Design the gear that drives a combat robot's ring weapon from a brushless motor turning at about 11,000 rpm with 0.11 N m peak. The datum is the top face of the motor's 28 mm rotating bell, on its axis. A 4 mm shaft rises 12 mm from that face, which has four M3 threads on a 20 mm circle and four 4 mm air openings at radius 8.5, midway between the threads. The ring has 154 internal teeth, module 1 and 20°, centred 56 mm away; its upper band of teeth runs from 6.85 below the datum to 7 above. Fixed ribs end 16.5 below. A blow can push the ring up to 0.32 mm deeper into mesh before bump pads on the chassis stop it. The gear is lowered into mesh from above, with 0.3 mm backlash. The motor may reach nearly 80 °C. Two gears are needed each year.

With the centres and ring given, the pinion has 154 − 2 × 56 = 42 teeth. It is 44 mm across, large enough to go round the motor as a cup, so the gear itself adds no height above the ring.

At nearly 80 °C PLA would soften, so it is printed in ABS, web on the bed and in fine layers. No gear cutter is needed for two a year.

The cup is 34 mm inside, 3 mm clear of the bell all round, and leaves 2.5 mm of wall under the teeth. The 7 mm web reaches the ring's top. Its 4.05 mm bore is reamed to centre on the shaft; four screws carry the torque, 110/(4 × 10) = 2.8 N each.

Four channels, 5 × 2 mm, run outward under the web from the bell's air openings to fling warm air into the gap. The teeth taper over their lowest 1.5 mm to find the mesh. The 1.45 mm deep roots leave 0.45 mm under the ring's tooth tips.

The part in CadQuery (millimetres):

```python
"""Pinion, web up. z = 0 is the lower end of its teeth; the datum, the top face of the motor's bell, lies at z = 15.5."""

import math
import cadquery as cq

LEAD_IN = 0.4
MODULE = 1
PRESSURE_ANGLE = 20
BACKLASH = 0.3
DEDENDUM = 1.45 * MODULE  # deep, so that the ring meets the bump pads before the teeth bottom
PINION_TEETH = 42
PINION_H = 22.5
PINION_WEB = 7
PINION_CUP_D = 34  # room for the motor's bell
PINION_PCD = 20
PINION_BORE = 4.05  # centres on the motor's shaft
PINION_LEAD_IN = 1.5  # on the teeth's lower ends
CHANNEL_W, CHANNEL_H, CHANNEL_R = 5, 2, 6  # under the web: they fling the motor's air outward
VENT_ANGLE = 45
M3_HOLE_D = 3.3


def polar(r, angle):
    return r * math.cos(math.radians(angle)), r * math.sin(math.radians(angle))


PINION_SCREWS = [polar(PINION_PCD / 2, a) for a in range(0, 360, 90)]


def gear_outline(teeth, addendum, dedendum, thinning):
    """Involute spur teeth with a gap on +x; each flank is one arc through three points of the involute."""
    pitch = MODULE * teeth / 2
    base = pitch * math.cos(math.radians(PRESSURE_ANGLE))

    def involute(r):
        angle = math.acos(min(base / r, 1))
        return math.tan(angle) - angle

    radii = (pitch - dedendum, pitch, pitch + addendum)
    halves = [math.degrees((math.pi * MODULE / 2 - thinning) / (2 * pitch) + involute(pitch) - involute(r)) for r in radii]
    step = 360 / teeth
    outline = cq.Workplane("XY").moveTo(*polar(radii[0], step / 2 - halves[0]))
    for k in range(teeth):
        middle = (k + 0.5) * step
        rise = [polar(r, middle - h) for r, h in zip(radii, halves)]
        fall = [polar(r, middle + h) for r, h in zip(radii, halves)][::-1]
        outline = outline.threePointArc(rise[1], rise[2]).lineTo(*fall[0]).threePointArc(fall[1], fall[2])
        if k < teeth - 1:
            outline = outline.lineTo(*polar(radii[0], middle + step - halves[0]))
    return outline.close()


root_r = MODULE * (PINION_TEETH / 2 + 1) - PINION_LEAD_IN
lead_in = (
    cq.Workplane("XZ")
    .polyline([(root_r, 0), (root_r + 2 * PINION_LEAD_IN, 0), (root_r + 2 * PINION_LEAD_IN, 2 * PINION_LEAD_IN)])
    .close()
    .revolve(360, (0, 0, 0), (0, 1, 0))
)
cup = cq.Workplane("XY").circle(PINION_CUP_D / 2).extrude(PINION_H - PINION_WEB)

web = cq.Workplane("XY", origin=(0, 0, PINION_H - PINION_WEB))
channels = (
    web.polarArray(CHANNEL_R + PINION_CUP_D / 2, VENT_ANGLE, 360, 4)
    .rect(PINION_CUP_D, CHANNEL_W)
    .extrude(CHANNEL_H)
    .intersect(web.circle(PINION_CUP_D / 2).extrude(CHANNEL_H))
)

seat = cq.selectors.BoxSelector(
    (-PINION_BORE, -PINION_BORE, PINION_H - PINION_WEB - 0.1),
    (PINION_BORE, PINION_BORE, PINION_H - PINION_WEB + 0.1),
    boundingbox=True,
)

pinion = (
    gear_outline(PINION_TEETH, MODULE, DEDENDUM, BACKLASH / 2)
    .extrude(PINION_H)
    .cut(lead_in)
    .cut(cup)
    .faces(">Z")
    .workplane(origin=(0, 0, PINION_H))
    .hole(PINION_BORE)
    .edges(seat)
    .chamfer(LEAD_IN)
    .faces(">Z")
    .workplane(origin=(0, 0, PINION_H))
    .pushPoints(PINION_SCREWS)
    .hole(M3_HOLE_D)
    .cut(channels)
)

result = pinion
```
